- Inner wall of a -30 °C upright freezer: at least 420 L gross, wiped with 70% ethanol.
- x from the centre, y back from the cabinet front, z from the ground.
- Shell inside: x ±372.9, y 678.8, z 128.6 to 1,728. A compressor bay takes all behind y 460 below z 405. Leave about 60 mm for poured foam.
- Shell opening: x ±343.5, z 198 to 1,702. The liner seals behind its 0.6 mm edge with a lap of about 8 mm, and centres itself there.
- The door's inner bulge, 650 x 1,463 mm, enters the mouth, from z 213 to 1,676.
- Ten shelf guides a side, from z 518.4 at 86.7 mm pitch: troughs 20 mm high, reaching x ±324 and y 547.
- Relief valve, 25 mm, at x 0, z 372, from the bay.
- Through the back: 20 mm drain tube at x 0, z 1,404; tubes of 2 and 8 mm at x 250, z 1,560 and 1,610; 14 mm sleeve at x -245, z 1,405. Through the ceiling: two 14 mm sleeves at x -260, y 420 and 470.
- Fourteen 4.2 mm screws: evaporator, in the ceiling at x ±232, y 80 and 380; air duct, in the back at x ±270, z 640, 900 and 1,470; drip tray's holders, in the sides at y 117 and 173, z 1,459.
- The floor carries 600 N, about 61 kg, on three 8 mm wire feet.
- Our plastics former can't pull narrow detail in a deep part.
- 3,000 a year.

A one-piece box that can be wiped out suits vacuum forming, here in HIPS. The wall is only 1 mm, because the foam bonds to its back and carries the floor load.

Inside it averages 610 x 1,418 x 595 mm. Less 30 L for the step over the compressor, that gives about 480 L, with about 60 mm left for foam.

A draw this deep needs easy shapes. The walls have 1 degree of draft, the long corners a 30 mm radius and the rear edges 17 mm. Shelf grooves would be too narrow to form, so twenty slots are routed for separate guides. They are 20.6 mm high, 0.3 mm clear of each trough above and below.

The mouth widens to 674 x 1,481 mm for the door's bulge. Round it a flat rim laps the shell's edge, and two 12 mm dimples nest in the opening's top corners to set the liner for foaming.

Holes for valve, drain, tubes, sleeves and screws are drilled afterwards. Ethanol on stressed HIPS is still to be tested.

The part in build123d (millimetres):

```python
"""Liner."""

from functools import cache
from math import radians, tan
from build123d import *

X, Y, Z = Vector(1, 0, 0), Vector(0, 1, 0), Vector(0, 0, 1)
SIDES, CUT = (-1, 1), Mode.SUBTRACT
DRAFT = 1
CLEAR = 4.8
HALF, DEPTH, BASE, ROOF, TOP = 373.5, 680, 128, 1729, 1777
SKIN = 0.6
FLANGE = 30
INNER = HALF - FLANGE - 0.3  # sheets that lie between the side panels' flanges
RAIL_LOW, RAIL_HIGH = 198, 1702  # lower and upper edges of the shell's opening
LINER_LAP = 8
BACK = DEPTH - SKIN  # outer face of the back sheet
BAY_Y, BAY_Z = 460, 405  # compressor bay
LINER_T, LINER_HALF, LINER_LOW, LINER_HIGH, LINER_BACK = 1, 310, 235, 1663, 615
MOUTH_HALF, MOUTH_LOW, MOUTH_HIGH, MOUTH_Y, MOUTH_DRAFT = 337, 207, 1688, 20, 10
STEP_Y, STEP_Z = 400, 470
DIMPLE_D, DIMPLE_H = 12, 2  # two dimples nest in the top corners of the shell's opening, and set the liner for foaming
FORM_R, BACK_R = 11, 17  # so deep a draw takes no tighter corners
GROOVE_X, GROOVE_H, GROOVE_END, GROOVES = 322, 16, 545, 10
GUIDE_T = 2
VALVE = Vector(0, STEP_Y, 372)
SHELF_Z = 514
SHELF_PITCH = 260
SHELF_HALF = 317
ROD_D = 7
CEILING = Pos(0, MOUTH_Y, LINER_HIGH) * Rot(X=-DRAFT)
HANGERS = [CEILING * Pos(232 * s, y) for s in SIDES for y in (60, 360)]  # the evaporator hangs from these four screws
DUCT_T = 1
DUCT_SCREWS = [(270 * s, LINER_BACK - DUCT_T, z) for s in SIDES for z in (640, 900, 1470)]
TRAY_Y = 90
TRAY_Z = 1508
FALL = tan(radians(12))
TRAY_PLANE = Plane((0, TRAY_Y, TRAY_Z), x_dir=X, z_dir=(0, FALL, 1))
DRAIN = TRAY_PLANE.from_local_coords((0, 450, 7.6))
DRAIN_WAY = TRAY_PLANE.y_dir
DRAIN_D = 20
HOLDER_Y = 145
HOLDER_SCREWS = [(28 * s, -38) for s in SIDES]
TUBE_D = 8
TUBE_PITCH = 50
TUBE_Z = 1560
LINE_X = 250
LINE_Y = 655
JOINT_Y = 452
PORT = Vector(-245, DEPTH, 1405)
SLEEVE_OD = 14
SLEEVE_L = 80
ROOF_SLEEVES = [Vector(-260, y, ROOF + 3) for y in (420, 470)]
CORD_CLIPS = [Vector(-190, BACK, 1650 - 400 * k) for k in range(4)]
ROWS = [1440 - 50 * k for k in range(21)]
LOOP_OUT = Vector(LINE_X, 600, 182)
BRACKETS = [(x * s, BACK, z) for x, z in ((325, 430), (264, ROWS[1] + 14)) for s in SIDES]
COMPRESSOR = Vector(0, 570, BASE)
SUCTION_STUB = Vector(60, 80, 134)


def box(xs, ys, zs, mode=Mode.ADD):
    """A block between two values on each axis."""
    with Locations((min(xs), min(ys), min(zs))):
        Box(*(abs(b - a) for a, b in (xs, ys, zs)), align=Align.MIN, mode=mode)


def seat(at, out):
    """The place of a piece whose z axis points along out."""
    return Plane(Vector(at), x_dir=Y if abs(out.X) == 1 else X - out * out.X, z_dir=out).location


def pins(starts, way, d, length, mode=Mode.ADD):
    with Locations(*[seat(at, way) for at in starts]):
        Cylinder(d / 2, length, align=(Align.CENTER, Align.CENTER, Align.MIN), mode=mode)


def holes(places, axis, d, reach=8):
    pins([Vector(at) - axis * reach for at in places], axis, d, 2 * reach, CUT)


def pad(at, way, w, h, depth, r=0, taper=DRAFT, crown=0):
    """A drafted block on a rectangle about at, with corner radius r and its far edges rounded by crown."""
    with BuildPart() as part:
        with BuildSketch():
            Rectangle(w, h)
        extrude(amount=depth, taper=taper)
        if r:
            fillet(part.edges().filter_by(Plane.XY, reverse=True), r)
        if crown:
            fillet(part.faces().sort_by(Axis.Z)[-1].edges(), crown)
    return seat(at, way) * part.part


def ridge(at, way, foot, top, height, crown=0):
    """A flat-topped pyramid."""
    (w, h), (a, b) = foot, top
    with BuildPart() as part:
        Wedge(w, height, h, (w - a) / 2, (h - b) / 2, (w + a) / 2, (h + b) / 2, (90, 0, 0), (Align.CENTER, Align.MIN, Align.CENTER))
        if crown:
            fillet(part.edges() - part.faces().sort_by(Axis.Z)[0].edges(), crown)
    return seat(at, way) * part.part


def drafted(depth):
    return depth * tan(radians(DRAFT))


def feet(part, y):
    """The edges round what stands on, or is sunk into, the innermost face at y."""
    level = [f for f in part.faces().filter_by(Axis.Y) if abs(f.center().Y - y) < 0.01]
    return min(level, key=lambda f: f.bounding_box().diagonal).inner_wires().edges()


def tray_floor(y):
    return TRAY_Z - (y - TRAY_Y) * FALL


def drain_axis(y):
    return DRAIN + DRAIN_WAY * ((y - DRAIN.Y) / DRAIN_WAY.Y)


@cache
def chamber(grow):
    """The forming tool of the liner, grown by a wall's thickness."""
    middle, outside, inside = (LINER_LOW + LINER_HIGH) / 2, FORM_R + grow, FORM_R - grow
    with BuildPart() as room:
        add(pad((0, MOUTH_Y, middle), Y, 2 * (LINER_HALF + grow), LINER_HIGH - LINER_LOW + 2 * grow, LINER_BACK - MOUTH_Y + grow, 30 + grow))
        with BuildSketch(Plane.YZ) as step:  # over the compressor bay
            Polygon((STEP_Y + grow, BASE), (DEPTH, BASE), (DEPTH, STEP_Z + 8 - grow), (STEP_Y + grow, STEP_Z - grow), align=None)
            fillet(step.vertices().group_by(Axis.X)[0].sort_by(Axis.Y)[-1], BACK_R - grow)
        extrude(amount=HALF, both=True, mode=CUT)
        fillet([e for e in room.edges() if e.bounding_box().min.Y > STEP_Y - 1 and not (e.length > HALF and STEP_Z - 20 < e.center().Z < STEP_Z + 2)], BACK_R + grow)
        add([ridge((s * x, STEP_Y + grow, 360), Y, (32, 170), (6, 120), 2) for x in range(60, 261, 40) for s in SIDES])  # air flutes
        add(pad((0, 0, (MOUTH_LOW + MOUTH_HIGH) / 2), Y, 2 * (MOUTH_HALF + grow), MOUTH_HIGH - MOUTH_LOW + 2 * grow, MOUTH_Y + grow,
                16 + grow, MOUTH_DRAFT, outside))
        fillet(feet(room, MOUTH_Y + grow), inside)
        box((-HALF, HALF), (-10, SKIN + grow), (BASE, TOP))
        fillet(feet(room, SKIN + grow), inside)
        r = DIMPLE_D ** 2 / 8 / DIMPLE_H + DIMPLE_H / 2
        with Locations(*[(s * (INNER - DIMPLE_D / 2), SKIN - DIMPLE_H + r, RAIL_HIGH - 0.3 - DIMPLE_D / 2) for s in SIDES]):
            Sphere(r - grow, mode=CUT)
    return room.part


HOLDERS = [Pos(s * (LINER_HALF - drafted(HOLDER_Y - MOUTH_Y)), HOLDER_Y, tray_floor(HOLDER_Y) + 0.25) * Rot(Z=s * DRAFT)
           * Plane((0, 0, 0), x_dir=Y * -s, z_dir=X * -s).location for s in SIDES]
ANCHORS = ([seat((x, LINER_BACK + LINER_T, z), Y) for x, _, z in DUCT_SCREWS]
           + [place * seat((u, v, -LINER_T), -Z) for place in HOLDERS for u, v in HOLDER_SCREWS]
           + [place * Pos(Z=LINER_T) for place in HANGERS]
           + [seat(Y * -SKIN + at, -Y) for at in BRACKETS + CORD_CLIPS])
SLEEVES = [seat(PORT, -Y)] + [seat(at, -Z) for at in ROOF_SLEEVES]
GROOVE_ZS = [SHELF_Z + (GROOVE_H - ROD_D) / 2 - drafted(SHELF_HALF - LINER_HALF) + k * SHELF_PITCH / 3 for k in range(GROOVES)]
GUIDES = [Pos(Z=z) * Rot(Y=90 - 90 * s) for s in SIDES for z in GROOVE_ZS]
SLOT_X, SLOT_HALF, SLOT_END, SLOT_R = GROOVE_X + GUIDE_T + 0.3, GROOVE_H / 2 + GUIDE_T + 0.3, GROOVE_END + GUIDE_T + 1.5, 3


def liner_body():
    """The liner and all that it encloses."""
    with BuildPart() as body:
        add(chamber(LINER_T))
        box((-INNER - LINER_LAP, INNER + LINER_LAP), (-DIMPLE_H, DEPTH), (RAIL_LOW - LINER_LAP, RAIL_HIGH + LINER_LAP), Mode.INTERSECT)
    return body.part


def guide_slot(play=0, end_play=0):
    with BuildPart() as slot:
        box((LINER_HALF - 20, SLOT_X - play), (0, SLOT_END - end_play), (play - SLOT_HALF, SLOT_HALF - play))
        fillet(slot.edges().filter_by(Plane.XY), SLOT_R - play)
    return slot.part


SOCKET = 8  # lap of a brazed joint
COLD = COMPRESSOR + SUCTION_STUB
DRIER, DRIER_L = LOOP_OUT + (0, 30, 40), 100
CAPILLARY, SUCTION_LINE = (([(LINE_X, y, z) for y, z in (
    (JOINT_Y + 14, top), (LINE_Y - aside, top), (LINE_Y - aside, BAY_Z + 22 + aside), (BAY_Y - 20 - aside, BAY_Z + 22 + aside),
    (BAY_Y - 20 - aside, low), (tail, low))], d, 18, 0.7) for d, aside, top, low, tail in (
    (2, 5, TUBE_Z, DRIER.Z, DRIER.Y - DRIER_L + SOCKET), (TUBE_D, 0, TUBE_Z + TUBE_PITCH, COLD.Z, COMPRESSOR.Y)))
LINER_HOLES = [(VALVE, 25), (drain_axis(LINER_BACK), DRAIN_D + 1.5),
               *[((LINE_X, LINER_BACK, line[0][0][2]), line[1] + 0.5) for line in (CAPILLARY, SUCTION_LINE)]]

with BuildPart() as liner:
    add(liner_body())
    add(chamber(0), mode=CUT)
    with Locations(*SLEEVES):
        Cylinder(SLEEVE_OD / 2 + 0.2, 2 * SLEEVE_L, mode=CUT)
    with Locations(*ANCHORS):
        Cylinder(CLEAR / 2, 6, mode=CUT)
    for at, d in LINER_HOLES:
        holes([at], Y, d)
    with Locations(*GUIDES):
        add(guide_slot(), mode=CUT)

result = liner.part
```
